- Insulates the inner face of an earthed aluminium plate from live copper foil 2.75 mm away, in a battery of up to 320 V to earth with 4 kV impulses.
- Datum: x from the plate's gas edge, y from its middle. Flat area inside the rim: x 3.2 to 436.8, y ±221.8. Pockets 3 mm deep and 9 mm wide, with 3 mm ribs between them, break it in the four corners (x 8 to 89 and 347 to 428, y ±128 to ±220) and at x 234 to 292, y ±204 to ±220.
- Nine screw posts touch the plate metal to metal, through 8 mm flanges at x 35, 216, 371 (y 0) and x 11.5, 220, 417 (y ±214). They may shift by 0.6 mm. Around them the foil begins 10.5 mm from the centre and needs 5.5 mm in air to bare plate.
- Casting bosses, 10 mm wide, at (431, ±196).
- Six thermal pads of 44 × 150 mm press on it and pass 17 W through it to the plate. The pad centred at (52, −116) has 0.0021 m² of its area over pockets. Mica sheets are stuck beside them.
- 60,000 a year, fitted by hand.

This layer has to hold off voltage and still pass heat, so it is thin: 0.25 mm polyester, self-adhesive. Each pad passes 17 / 6 = 2.8 W. At 0.15 W/mK the film adds 2.8 × 0.00025 / (0.15 × 0.0066) = 0.7 K. The pad at (52, −116) has only 0.0066 − 0.0021 = 0.0045 m² of metal behind the film, which adds 1.0 K there. A steel-rule die cuts it.

The sheet is 420 × 443 mm and covers nearly all the flat area. Posts pass through openings 9.8 mm wide, which clear the flanges by 0.9 mm. Openings of 11 mm would be easier to place by hand, but at a full shift of 0.6 mm they would leave 4.4 mm sideways and 2.75 mm in height from the foil's edge to the bare plate, or 5.2 mm in air, short of the 5.5 mm asked. With 9.8 mm a full shift leaves 5.0 mm sideways, or 5.7 mm in air, and 0.3 mm round the flanges. Stepped pins in the plate's screw holes place the sheet within 0.2 mm, which still leaves 5.5 mm in air and 0.1 mm round the flanges.

At the posts near the top and bottom edges the openings run out as slots, which leaves no thin strip to tear. At the cable end both corners are cut away, 18 × 38 mm, clear of the bosses and the last two posts.

The part in CadQuery (millimetres):

```python
"""Insulating film."""

import cadquery as cq

HEIGHT = 450
SCREW_Y = 214
PAD_SCREWS = [(x, s * SCREW_Y) for x in (11.5, 220, 417) for s in (1, -1)]
BOSS_SCREWS = [(35, 0), (216, 0), (371, 0)]
FILM_T = 0.25
FILM_FROM, FILM_SIZE, FILM_HOLE_D, FILM_CORNER = 7, (420, 443), 9.8, (18, 38)
FOIL_R = 2

holes = cq.Workplane("XY").pushPoints(BOSS_SCREWS).circle(FILM_HOLE_D / 2).extrude(FILM_T)

# slots open to the film's top and bottom edges (y = ±221.5)
slots = (
    cq.Workplane("XY")
    .pushPoints([(x, y * HEIGHT / 2 / SCREW_Y) for x, y in PAD_SCREWS])
    .slot2D(HEIGHT - 2 * SCREW_Y + FILM_HOLE_D, FILM_HOLE_D, 90)
    .extrude(FILM_T)
)

corners = (
    cq.Workplane("XY", origin=(FILM_FROM + FILM_SIZE[0], 0, 0))
    .rarray(1, FILM_SIZE[1], 1, 2)
    .rect(2 * FILM_CORNER[0], 2 * FILM_CORNER[1])
    .extrude(FILM_T)
    .edges("|Z")
    .fillet(FOIL_R)
)

film = (
    cq.Workplane("XY", origin=(FILM_FROM, 0, 0))
    .box(*FILM_SIZE, FILM_T, centered=(False, True, False))
    .cut(holes)
    .cut(slots)
    .cut(corners)
)

result = film
```
